Design the cross member that holds the upper bearing unit of a vertical ball screw. The unit's mounting face is 70 mm wide and 27 mm high, with four holes for M6 at 54 × 15 mm; take the centre of that face as datum. The screw's axis runs 28 mm in front of it. Two steel columns stand either side, their inner faces 80 mm from the centre, reaching from 24 mm in front of the face to 16 mm behind it. A plate closes the frame 15 mm above centre; for 50 mm either side of the centre, its front edge stands 2 mm behind the face. The screw can pull or push with 2,000 N along its axis. The face must be parallel to the two guide-rail seats on the columns, which are machined only after the frame has been joined. We build 600 frames a year.

A flat bar between the columns is the shortest way to carry the screw's force into the frame. It is sawn from 30 × 12 mm S235, 160 mm long, and welded at both ends.

Welding pulls the frame about, so the bearing's seat can't be finished beforehand. The bar stands 1 mm proud, and a seat 72 mm wide is milled into it in the set-up that cuts the rail seats. That makes them parallel. The M6 threads go in at the same time, through the 11 mm that remains.

The force acts 28 mm in front of the seat and 33.5 mm in front of the bar's middle, so it twists the bar: 2,000 × 33.5 = 67 N m, half to each end. In the 30 × 11 mm section that gives about 35 MPa of shear. The 30 mm height covers the unit's 27 mm and fills the space up to the closing plate.

CAD program (FreeCAD, mm):

```python
"""Head bar. The origin is the centre of the milled seat; z points forward, to the screw, and y up."""

import FreeCAD as App
import Part
from FreeCAD import Vector

RAIL_X = 100
COLUMN = 40
HOUSING_W = 70
HOUSING_HOLES = (54, 15)
HOUSING_SCREWS = ([(s * HOUSING_HOLES[0] / 2, 0) for s in (-1, 1)], [(s * HOUSING_HOLES[0] / 2, k * HOUSING_HOLES[1] / 2) for s in (-1, 1) for k in (-1, 1)])
SEAT_BARS = ((20, 10), (30, 12))
SEAT_DEEP = 1


def block(x, y, z):
    """A box between pairs of coordinates."""
    return Part.makeBox(x[1] - x[0], y[1] - y[0], z[1] - z[0], Vector(x[0], y[0], z[0]))


def holes(d, depth, places):
    """Holes that go in from each place, against z."""
    return [Part.makeCylinder(d / 2, depth, place, Vector(0, 0, -1)) for place in places]


k = 1

(w, t), half = SEAT_BARS[k], RAIL_X - COLUMN / 2
bar = block((-half, half), (-w / 2, w / 2), (SEAT_DEEP - t, SEAT_DEEP))
seat_w = HOUSING_W + 2
bar = bar.cut(block((-seat_w / 2, seat_w / 2), (-w / 2, w / 2), (0, SEAT_DEEP)))
bar = bar.cut(holes(6, t, [Vector(x, y, 0) for x, y in HOUSING_SCREWS[k]]))

result = bar.removeSplitter()
Part.show(result)
```
